- Floor of a folding quadcopter's arm; it holds the drive. All sizes in mm from the hinge axis at the arm's foot, x toward the rotor, z up.
- Cover: closes over the floor from above, its inside about 17.6 wide, with bosses for 1.4 screws at (13.5, ±6.1) and (78.6, ±6.1).
- Motor: 8.5 x 20 can, axis z 5.75, x 56.4 to 76.4, laid in from above. Warm; air must get out below.
- Rotor's lower bearing: 4 across, z 2.9 to 4.9, at x 88. A gear standing on it meshes with the motor's pinion with 0.12 tip clearance.
- Light: 3 mm LED shining down at x 43, flange at z 5.6.
- Hinge post: 12.6 across. Two fixed stops round it, radii 7.2 to 9.9, z 0 to 1.7, have faces 140° apart; the arm must travel 120°. A sprung plunger may act on the underside at radius 8; at the ends of travel it stands at 120° and 240° from x, and must press the arm against its stop there.
- Left and right alike: 400,000 yearly.

With only 0.12 mm at the tooth tips, the motor and the bearing should sit in one moulding. I put both in this floor and make it of ABS, which shrinks less than polypropylene and is stiffer.

The floor is 0.9 mm thick. The can reaches below it, so a round keel bulges down under the motor. Two saddles bored 8.46 mm seat the can, and two clips reach 0.35 mm over it. Each clip stands on a tongue of the floor that bends with it, and a window under its barb lets the mould form it without a slide. The bearing presses into a 3.96 mm pocket, braced by two ribs from the front saddle.

Four long windows and one under the motor let the air out. The screws sit in wells from below.

Stops 140° apart and 120° of travel leave a tooth of 20°, which hangs from the arm's root inside a skirt. The hinge bore is 12.8 mm across and 2 mm long, and dimples on both sides of the centreline suit either hand. They lie at 116.5° and 243.5°, 3.5° beyond the plunger's two places, so that it bears on a dimple's flank and presses the arm against its stop.

The model, in build123d:

```python
"""Lower arm shell."""

import math
from functools import cache
from build123d import *

UP = (Align.CENTER, Align.CENTER, Align.MIN)
DOWN = (Align.CENTER, Align.CENTER, Align.MAX)
OUTWARD = (Align.MIN, Align.CENTER)
SIDES = (1, -1)
WALL = 0.8
ABS_WALL = 0.9
DRAFT = 0.75
PLAY = 0.1
GRIP = 0.04  # interference of pressed seats
LEAD_IN = 0.3
CLEAR = 1.7
RECESS = 3.0
FOLD = 120
BARREL_R = 11.1
POST_D = 12.6
POST_PLAY = 0.2
STOP_IN = 7.2
TOOTH_ANGLE = 20
DETENT_R = 8
PLUNGER_TIP = 0.7
DIMPLE = 0.6
DETENT_TURN = 180 + FOLD / 2  # degrees from the open arm to the plunger, the way the arm folds
DIMPLE_LEAD = 3.5  # degrees: at either stop the plunger is still on its dimple's flank, and presses the arm on
ARM_L, ARM_W = 88, 19.2
RIM = 1.8
ARM_FLOOR = RIM + ABS_WALL
ROOT_ROOM = 0.3  # round the lower shell's root, for the two shells' unlike shrinkage
POD_R = 11
ARM_SCREWS = [(x, side * 6.1) for x in (13.5, 78.6) for side in SIDES]
ARM_SCREW_SEAT = RIM + 1.2
LIGHT_X, LIGHT_SEAT, LIGHT_D = 43, 5.6, 3
MOTOR_D = 8.5
MOTOR_L = 20
MOTOR_X, MOTOR_Z, SADDLE_X, BULKHEAD_X = 76.4, 5.75, 59, 75.3
CLIP_X, CLIP_W, CLIP_BARB, CLIP_WINDOW = 66, 3, 0.35, (5.6, 2.5, 7.1)  # the window's length, inner and outer edge
MOTOR_STOP_H = (1.2, 0.6)  # behind the can and before it, where the stop stays under the pinion's collar
GATE_PAD_X, GATE_PAD_D, COLLAR_H = 61.5, 2.4, 2
ARM_WINDOWS_X, ARM_WINDOW, ARM_WINDOW_Y = (27.5, 46), (16.5, 4.4), 4.9
KEEL_WINDOW_X, KEEL_WINDOW = 72, (4.4, 11)
POD_RIB_Y, POD_RIB_H = (4.1, 2.2), 3  # at the bulkhead and at the bearing
BEARING_D = 4
BEARING_W = 2
INNER_RING_D = 2.3
LOWER_BEARING_Z = ARM_FLOOR + 0.2


def tan(degrees):
    return math.tan(math.radians(degrees))


def polar(radius, degrees):
    return radius * math.cos(math.radians(degrees)), radius * math.sin(math.radians(degrees))


def pin(at, d, root, tip, mode=Mode.ADD, taper=DRAFT):
    """A round boss or cored hole along z, d across at its tip and wider toward its root."""
    radii = (d / 2 + abs(tip - root) * tan(taper), d / 2)
    with Locations((*at, min(root, tip))):
        if taper:
            Cone(*(radii if tip > root else radii[::-1]), abs(tip - root), align=UP, mode=mode)
        else:
            Cylinder(d / 2, abs(tip - root), align=UP, mode=mode)


def rib(at, size, root, tip, angle=0, mode=Mode.ADD):
    """A rib or cored pocket along z, of that size (x, y) at its tip and wider toward its root."""
    more = 2 * abs(tip - root) * tan(DRAFT)
    with BuildPart(mode=Mode.PRIVATE) as wedge:
        with BuildSketch():
            Rectangle(size[0] + more, size[1] + more)
        extrude(amount=abs(tip - root), taper=DRAFT)
    add(Plane((*at, root), x_dir=(*polar(1, angle), 0), z_dir=(0, 0, tip - root)) * wedge.part, mode=mode)


def lead_in(at, d, mouth, inward, size=LEAD_IN):
    """The chamfer at the mouth of a hole along z; inward is 1 if the hole runs up from there."""
    pin(at, d - 2 * size, mouth, mouth + inward * 2 * size, Mode.SUBTRACT, taper=45)


def sector(inner, outer, start, end):
    with BuildSketch() as ring:
        with BuildLine():
            arcs = [CenterArc((0, 0), radius, start, end - start) for radius in (inner, outer)]
            for end_of in (0, 1):
                Line(arcs[0] @ end_of, arcs[1] @ end_of)
        make_face()
    return ring.sketch


def root_bore(face, inward, thickness):
    """The bore for the hinge post through a plate of the root, and two dimples for the plunger. Left and right arms use them the other way round."""
    pin((0, 0), POST_D + POST_PLAY, face, face + inward * COLLAR_H, Mode.SUBTRACT, taper=0)
    lead_in((0, 0), POST_D + POST_PLAY, face, inward, 0.2)
    throat = PLUNGER_TIP + 4 * DETENT_R * math.sin(math.radians(DIMPLE_LEAD / 2))
    for side in SIDES:
        at = polar(DETENT_R, side * (DETENT_TURN + DIMPLE_LEAD))
        pin(at, throat - 2 * PLAY, face, face + inward * (DIMPLE + PLAY), Mode.SUBTRACT, taper=45)
        pin(at, throat - 2 * PLAY, face, face + inward * thickness, Mode.SUBTRACT, taper=0)


def motor_room(d, start, end, mode=Mode.SUBTRACT):
    with Locations(Location((start, 0, MOTOR_Z), (0, 90, 0))):
        Cylinder(d / 2, end - start, align=UP, mode=mode)


POD = (ARM_L, 0)
SADDLE_W = MOTOR_D + 2.4


def arm_cover_plan():
    """The lower shell lies inside the upper one's rim. The pod locates it, and the root has room to spare."""
    gap = WALL + PLAY / 2 + ARM_FLOOR * tan(1)
    with BuildSketch() as plan:
        Rectangle(ARM_L, ARM_W - 2 * gap, align=OUTWARD)
        Circle(BARREL_R - gap - ROOT_ROOM)
        with Locations(POD):
            Circle(POD_R - gap)
    return plan.sketch


KEEL = (MOTOR_X - MOTOR_L - 3 * PLAY, MOTOR_X + PLAY)
CLIP_Y, BARB_Z = MOTOR_D / 2 + 0.02, MOTOR_Z + math.sqrt(CLIP_BARB * (MOTOR_D - CLIP_BARB))


def clip_face():
    """A clip seen from the motor. Its edges lean as much as the mould's blade under the barb needs."""
    with BuildSketch(Plane.XZ) as face, Locations((CLIP_X, ARM_FLOOR)):
        Trapezoid(CLIP_W + 0.6, MOTOR_D, 86.5, align=(Align.CENTER, Align.MIN))
    return face.sketch


def keel_window():
    with BuildSketch() as window, Locations((KEEL_WINDOW_X, 0)):
        RectangleRounded(*KEEL_WINDOW, 1)
    return window.sketch


def clip_windows():
    length, inner, outer = CLIP_WINDOW
    with BuildSketch() as windows:
        with Locations((CLIP_X, inner)):
            Rectangle(length, outer - inner, align=(Align.CENTER, Align.MIN))
        with Locations((CLIP_X, CLIP_Y)):
            Rectangle(CLIP_W + 0.6, outer, align=(Align.CENTER, Align.MIN), mode=Mode.SUBTRACT)
        mirror(about=Plane.XZ)
    return windows.sketch


@cache
def make_lower_arm_shell():
    with BuildPart() as shell:
        extrude(Pos(0, 0, RIM) * arm_cover_plan(), ABS_WALL)
        # two ribs carry the lower bearing; a keel under the motor, two saddles, and a stop at each end of the can
        for side in SIDES:
            start, end = Vector(BULKHEAD_X, side * POD_RIB_Y[0]), Vector(ARM_L - 1, side * POD_RIB_Y[1])
            rib(tuple((start + end) / 2)[:2], ((end - start).length, WALL), ARM_FLOOR, ARM_FLOOR + POD_RIB_H, -side * (end - start).get_angle(Vector(1, 0)))
        with BuildPart():
            motor_room(MOTOR_D + 0.4 + 2 * ABS_WALL, KEEL[0] - ABS_WALL, KEEL[1] + ABS_WALL, Mode.ADD)
            split(bisect_by=Plane.XY.offset(ARM_FLOOR), keep=Keep.BOTTOM)
        pin((GATE_PAD_X, 0), GATE_PAD_D, RIM, 0, taper=10)
        motor_room(MOTOR_D + 0.4, *KEEL)
        with BuildPart():
            for x, width, top in ((SADDLE_X, SADDLE_W, MOTOR_Z - 0.2), (BULKHEAD_X, ARM_W - 2 * WALL - 0.4, MOTOR_Z - PLAY / 2)):
                rib((x, 0), (WALL, width), ARM_FLOOR, top)
                with Locations((x, 0, ARM_FLOOR)):
                    Box(WALL, MOTOR_D * 0.8, ARM_FLOOR - RIM, align=DOWN)
                    Box(WALL, MOTOR_D * 0.5, ARM_FLOOR - 1.2, align=DOWN)
            motor_room(MOTOR_D - GRIP, *KEEL)
        for x, height in zip((KEEL[0] - ABS_WALL / 2, KEEL[1] + ABS_WALL / 2), MOTOR_STOP_H):
            with Locations((x, 0, ARM_FLOOR)):
                Box(ABS_WALL, MOTOR_D * 0.9, height, align=UP)
        for at in ARM_SCREWS:
            pin(at, RECESS + 2 * ABS_WALL - 0.2, ARM_FLOOR, ARM_SCREW_SEAT + ABS_WALL)
            pin(at, RECESS, RIM, ARM_SCREW_SEAT, Mode.SUBTRACT)
            pin(at, CLEAR, RIM, MOTOR_Z, Mode.SUBTRACT, taper=0)
        pin(POD, BEARING_D + 2 * ABS_WALL, ARM_FLOOR, LOWER_BEARING_Z + BEARING_W)
        pin(POD, BEARING_D + 2 * ABS_WALL - 0.5, LOWER_BEARING_Z + BEARING_W + POD_RIB_H, LOWER_BEARING_Z + BEARING_W, Mode.SUBTRACT, taper=30)
        pin(POD, BEARING_D - GRIP, LOWER_BEARING_Z, MOTOR_Z, Mode.SUBTRACT, taper=0)
        lead_in(POD, BEARING_D - GRIP, LOWER_BEARING_Z + BEARING_W, -1)
        pin(POD, INNER_RING_D + 0.7, ARM_FLOOR, MOTOR_Z, Mode.SUBTRACT, taper=0)
        pin((LIGHT_X, 0), LIGHT_D + 2 * ABS_WALL, ARM_FLOOR, LIGHT_SEAT)
        pin((LIGHT_X, 0), LIGHT_D + PLAY, RIM, LIGHT_SEAT, Mode.SUBTRACT, taper=0)
        with BuildSketch(Plane.XY.offset(RIM)):  # the rotor's draught comes in by the vents, and leaves behind the motor and under it
            with Locations(*[(x, side * ARM_WINDOW_Y) for x in ARM_WINDOWS_X for side in SIDES]):
                RectangleRounded(*ARM_WINDOW, 1.5)
        extrude(amount=ABS_WALL, mode=Mode.SUBTRACT)
        extrude(keel_window(), ARM_FLOOR, mode=Mode.SUBTRACT)
        # two clips over the can; each stands on a tongue of the floor, which bends with it, and has a window under its barb
        with BuildSketch(Plane.YZ.offset(CLIP_X)) as clips:
            Polygon((CLIP_Y, ARM_FLOOR), (CLIP_Y + WALL + 0.05, ARM_FLOOR), (CLIP_Y + WALL - 0.05, BARB_Z + 1.1), (CLIP_Y + 0.2, BARB_Z + 1.1),
                    (MOTOR_D / 2 - CLIP_BARB, BARB_Z + 0.2), (MOTOR_D / 2 - CLIP_BARB, BARB_Z), (CLIP_Y - 0.04, MOTOR_Z + 0.7), align=None)
            mirror(about=Plane.YZ)
        with BuildPart():
            extrude(clips.sketch, CLIP_W, dir=(1, 0, 0), both=True)
            extrude(clip_face(), ARM_W, both=True, mode=Mode.INTERSECT)
        extrude(clip_windows(), ARM_FLOOR, mode=Mode.SUBTRACT)
        pin((0, 0), POST_D + POST_PLAY + 2 * WALL, ARM_FLOOR, RIM + COLLAR_H)
        root_bore(RIM, 1, COLLAR_H)
        # the barrel's skirt goes on under the arm, and carries the tooth that meets the stops
        extrude(sector(BARREL_R - WALL, BARREL_R, -50, 50), RIM, dir=(0, 0, 1))
        extrude(sector(STOP_IN + 0.2, BARREL_R - WALL, -TOOTH_ANGLE / 2, TOOTH_ANGLE / 2).moved(Pos(0, 0, PLAY)), RIM - PLAY, dir=(0, 0, 1))
    return shell.part


result = make_lower_arm_shell()
```
